An ankle actuator hangs between two lugs of a prosthetic foot and tilts a little with each step. It needs a pivot pin on each side, 20 a year in all.

Take the lug's inner face as zero. The lug is 10 mm thick, with an 8 H7 hole that opens to 10 mm over its outer 1.2 mm and has a 0.3 mm chamfer at the floor of that recess. Inward, the actuator carries a PTFE-lined bush of 8 mm bore from 0.1 to 5.6 mm, the first millimetre of it flange, and its pocket ends at 6.6 mm. The two pins can't be joined, because a bearing lies between them.

The actuator pulls with up to 3.5 kN, shared by both pins. The pin goes in from outside after the actuator is in place, and must come out again for service, though its inner end can't be reached. Outside, the 12 mm head of a screw 8.7 mm from the pin's axis lies on the lug and laps over the hole.

Everything has to happen from the outside. The pin therefore has a head, 9.8 mm across and 1.2 mm thick, that sits flush in the lug's recess. It sets the depth when the pin is pressed in, and the neighbouring screw laps over it.

Behind the head come 8.8 mm of press seat, 0.03 mm over the hole, and 5.7 mm of journal, 0.06 mm under the bush. The seat needs no lead-in of its own: its edge stands only 0.045 mm above the journal, and the hole's chamfer guides it in. The tip just passes the bush and stays clear of the pocket's floor.

An M4 thread in the head takes a puller. With its drill point it ends about 1.8 mm short of the lug's inner face, so the pin is solid where it bends most. There 1,750 N × 3.35 mm = 5.9 N m gives 120 MPa.

The pin is turned from stainless 420, hardened, and ground on seat and journal.

The model, in build123d:

```python
"""Stub pin. The head's outer face is z = 0 and z runs inward, so the lug's inner face is at z = 10."""

import functools
import math
from build123d import *

PLAY = 0.1  # gap round the head in its recess
RUNNING, TIGHT = 0.06, 0.03  # under and over the hole
LEAD_IN = 0.3
PITCH = {1.6: 0.35, 2: 0.4, 2.5: 0.45, 3: 0.5, 4: 0.7, 5: 0.8, 6: 1, 8: 1.25, 12: 1, 16: 1, 18: 1}
PIN_D = 8
PIN_RIM = 1
PIN_HEAD_T = 1.2
PIN_ROOT = 0.4
LUG_T = 5
PULLER, PULLER_DEPTH = 4, 6.2  # the thread in the head, for a puller
OUTER_Y = 23.5
CHEEK_Y = OUTER_Y - LUG_T
STOP_Y = 28.5
X, Y, Z = Vector(1, 0, 0), Vector(0, 1, 0), Vector(0, 0, 1)
CUT = Mode.SUBTRACT


def outline(*nodes):
    """A closed sketch through corners (x, y), rounded corners (x, y, radius) and lobes."""
    nodes = [(*n, 0, 0)[:4] for n in nodes]
    if sum(a[0] * b[1] - b[0] * a[1] for a, b in zip(nodes, nodes[1:] + nodes[:1])) < 0:
        nodes.reverse()
    headings = [math.atan2(b[1] - a[1], b[0] - a[0]) + math.asin((a[3] - b[3]) / math.dist(a[:2], b[:2])) for a, b in zip(nodes, nodes[1:] + nodes[:1])]
    way = lambda angle: Vector(math.cos(angle), math.sin(angle))
    bends = []
    for k, (x, y, corner, wrap) in enumerate(nodes):
        come, go, point = headings[k - 1], headings[k], Vector(x, y)
        if wrap:
            ends = [point + way(h - math.pi / 2) * wrap for h in (come, go)]
        else:
            back = corner * abs(math.tan((go - come) / 2))
            ends = [point - way(come) * back, point + way(go) * back]
        bends.append((*ends, way(come)))
    with BuildSketch() as sketch:
        with BuildLine():
            for (start, end, tangent), following in zip(bends, bends[1:] + bends[:1]):
                if (end - start).length > 1e-6:
                    TangentArc(start, end, tangent=tangent)
                if (following[0] - end).length > 1e-6:
                    Line(end, following[0])
        make_face()
    return sketch.sketch


def turn(profile, mode=Mode.ADD):
    """Revolves a profile in radius and z."""
    revolve(Plane.XZ * outline(*profile), Axis.Z, mode=mode)


def on(point, way, x_dir=None):
    """The place with its z along way."""
    way = Vector(way)
    return Plane(point, x_dir=x_dir or (X if abs(way.X) < 0.5 else Y), z_dir=way).location


@functools.cache
def revolved(profile):
    with BuildPart() as tool:
        turn([(0, profile[0][1]), *profile, *([(0, profile[-1][1])] if profile[-1][0] else [])])
    return tool.part


def holes(points, way, *profile):
    """Cuts a profile in radius and depth at each point."""
    with Locations(*[on(p, way) for p in points]):
        add(revolved(profile), mode=CUT)


def tapped(points, way, d, depth):
    """A blind thread, with the tap drill's hole and point beyond it."""
    core, deep = round(d - PITCH[d], 2) / 2, depth + 2 * PITCH[d]
    holes(points, way, (d / 2, 0), (d / 2, depth), (core, depth), (core, deep), (0, deep + core * math.tan(math.radians(20))))


def pin_profile(*steps):
    """Diameters and lengths from the tapped end on z = 0. Ends have a lead-in. Steps of over 3 mm in diameter would get one too, or a radius, but this pin has no such step."""
    profile, z = [(0, 0)], 0
    for (before, _), (d, length), (after, _) in zip([(0, 0), *steps], steps, [*steps[1:], (0, 0)]):
        r, ends = d / 2, []
        for other, place, inward in ((before, z, LEAD_IN), (after, z + length, -LEAD_IN)):
            ends.append([(r - LEAD_IN, place), (r, place + inward)] if d - other > 3 else [(r, place, PIN_ROOT)] if other - d > 3 and d < PIN_D else [(r, place)])
        profile += ends[0] + ends[1][::-1]
        z += length
    return [*profile, (0, z)]


def pin_head(seat):
    return (seat + 2 * PIN_RIM - 2 * PLAY, PIN_HEAD_T)


RUN = PIN_D - RUNNING
SEAT_L = STOP_Y - PIN_HEAD_T - CHEEK_Y
STUB_PIN = pin_profile(pin_head(PIN_D), (PIN_D + TIGHT, SEAT_L), (RUN, 5.7))
profile = STUB_PIN
both_ends = False

with BuildPart() as piece:
    turn(profile)
    tapped([(0, 0, 0)], Z, PULLER, PULLER_DEPTH)
    if both_ends:
        tapped([(0, 0, profile[-1][1])], -Z, PULLER, PULLER_DEPTH)

result = piece.part
```
